Each foot of a toy robot has a closed box of reduction gears; this is its deep half. Frame in mm: x along the row of shafts, z along them, z 0 at the outer face of a cover 1.6 mm thick that closes the box.

The wheel axle, 2 mm, turns at x 0 and ends at z −18.2. Fixed 2 mm pins at x 10, 20 and 30 also end there. Gears with a tip radius of 7.8 sit on all four. The lower ends of the gears on the pins lie at z −15.0, −11.7 and −8.4, and the axle's at −14.8. A motor pinion of 3.1 mm tip radius turns at x 40.

Screws pass through the cover at (16, ±12.8) and (52.5, 0) into 5.2 mm bosses of the foot, which end at z −3.2. The cover has 2 mm locating pegs at (31, ±11.5). The last mesh peaks at 23 N, the one before at 7.6 N. Grease must stay in. We build 200,000 a year.

Shaft distance is what matters, so all the shaft seats at this end sit in one piece. ABS holds size well and is strong enough: the first pin carries about 23 + 7.6 = 31 N, and a seat 2 mm wide and 3 mm deep sees about 5 MPa even if it takes all of it.

The box follows the gears as a long oval, 8.2 mm from the shaft line at its mouth, so the teeth clear the wall by about 0.3 mm. The wall is 1.3 mm thick. Small round pads outside the floor give the blind shaft seats their depth and keep the grease in.

The gears sit at stepped heights. Sleeves on the floor, 3.3 and 6.6 mm tall at x 20 and x 30, hold the second and third up with 0.2 mm of play, so no loose spacers are needed. A 1.6 mm flange with three ears is clamped between cover and foot by the same screws. All features run along the shafts, so the mould needs no slides.

CAD program (FreeCAD, mm):

```python
"""Gear case."""

import math
import FreeCAD as App
import Part
from FreeCAD import Vector

CORE_DRAFT = 0.55
CLEAR_HOLE = 2.9
MODULE = 0.5
PINION = 10
GEAR = 30
CENTRES = MODULE * (PINION + GEAR) / 2
STAGE = 3.3
HUB_D = 4
SHAFT_RUN = 2.1
SHAFT_SEAT = 2.04
COVER_T = 1.6
CASE_DEPTH = 15.2
CASE_R = 8.1
SHAFT_END = -18.2
CASE_EARS = [(16, 12.8), (16, -12.8), (52.5, 0)]
CASE_PEGS = [(31, 11.5), (31, -11.5)]


def slope(degrees):
    return math.tan(math.radians(degrees))


def outline(points, height=0):
    """A closed wire through points (u, v, corner radius)."""
    p = [Vector(q[0], q[1], height) for q in points]
    corners = []
    for k, q in enumerate(points):
        a, b = (p[k - 1] - p[k]).normalize(), (p[(k + 1) % len(p)] - p[k]).normalize()
        radius, half = q[2], a.getAngle(b) / 2
        run = radius / math.tan(half)
        middle = p[k] + (a + b).normalize() * (radius / math.sin(half) - radius)
        corners.append((p[k] + a * run, middle, p[k] + b * run))
    edges = []
    for this, following in zip(corners, corners[1:] + corners[:1]):
        edges.append(Part.Arc(*this).toShape())
        edges.append(Part.LineSegment(this[2], following[0]).toShape())
    return Part.Wire(edges)


def rod(u, v, d, h0, h1, draft):
    """A pin, boss or hole: d across at height h0, narrowing toward h1."""
    at, along = Vector(u, v, h0), Vector(0, 0, math.copysign(1, h1 - h0))
    length = abs(h1 - h0)
    if draft:
        return Part.makeCone(d / 2, d / 2 - length * slope(draft), length, at, along)
    return Part.makeCylinder(d / 2, length, at, along)


def case_block(grow, h1):
    """The rounded case, true at height -COVER_T and narrowing toward h1."""
    h0 = -COVER_T
    r0 = CASE_R + grow - 0.5
    r1 = r0 - (h0 - h1) * slope(CORE_DRAFT)
    # the corner centres are the same at every height
    u0, u1, v = -0.5, 4 * CENTRES + 5.5 - CASE_R, 0.5
    lengthwise = [Vector(u0, -v - r1, h1), Vector(u0, v + r1, h1), Vector(u0, v + r0, h0), Vector(u0, -v - r0, h0)]
    across = [Vector(u0 - r1, -v, h1), Vector(u1 + r1, -v, h1), Vector(u1 + r0, -v, h0), Vector(u0 - r0, -v, h0)]
    body = Part.Face(Part.makePolygon(lengthwise + lengthwise[:1])).extrude(Vector(u1 - u0, 0, 0))
    parts = [Part.Face(Part.makePolygon(across + across[:1])).extrude(Vector(0, 2 * v, 0))]
    for x, y, angle in [(u1, v, 0), (u0, v, 90), (u0, -v, 180), (u1, -v, 270)]:
        corner = Part.makeCone(r1, r0, h0 - h1, Vector(0, 0, 0), Vector(0, 0, 1), 90)
        corner.Placement = App.Placement(Vector(x, y, h1), App.Rotation(Vector(0, 0, 1), angle))
        parts.append(corner)
    return body.multiFuse(parts).removeSplitter()


def case_flange():
    """The plate that case and cover share, with its three screw ears."""
    (u, v), _, (end, _) = CASE_EARS
    half = [(-CASE_R - 1.3, CASE_R + 1.3, CASE_R + 0.8), (u - 7, CASE_R + 1.3, 2), (u - 3, v + 3.2, 3), (u + 3, v + 3.2, 3), (u + 6, v + 1.6, 3), (4 * CENTRES + 6, v + 1.6, 4), (end + 3.2, 3, 3)]
    return [*half, *((p[0], -p[1], p[2]) for p in reversed(half))]


floor = -CASE_DEPTH
case = Part.Face(outline(case_flange(), -COVER_T)).extrude(Vector(0, 0, -COVER_T))
case = case.fuse(case_block(1.4, floor - COVER_T)).removeSplitter()
case = case.multiFuse([rod(k * CENTRES, 0, 4.8, floor - COVER_T, SHAFT_END - 1.2, 2) for k in range(4)]).removeSplitter()
case = case.cut(case_block(0.1, floor))
case = case.multiFuse([rod(k * CENTRES, 0, HUB_D + 0.1, floor, floor + (k - 1) * STAGE, CORE_DRAFT) for k in (2, 3)]).removeSplitter()

holes = [rod(k * CENTRES, 0, SHAFT_SEAT, SHAFT_END, floor + 1, 0) for k in (1, 2, 3)]
holes += [rod(0, 0, SHAFT_RUN + 0.05, SHAFT_END - 0.15, floor + 1, 0)]
holes += [rod(k * CENTRES, 0, SHAFT_SEAT, floor + 1, 0, -CORE_DRAFT) for k in (2, 3)]
holes += [rod(*p, CLEAR_HOLE, 0, -4, 0) for p in CASE_EARS]
holes += [rod(*p, 2.1, 0, -4, 0) for p in CASE_PEGS]
for hole in holes:
    case = case.cut(hole)

result = case.removeSplitter()
Part.show(result)
```
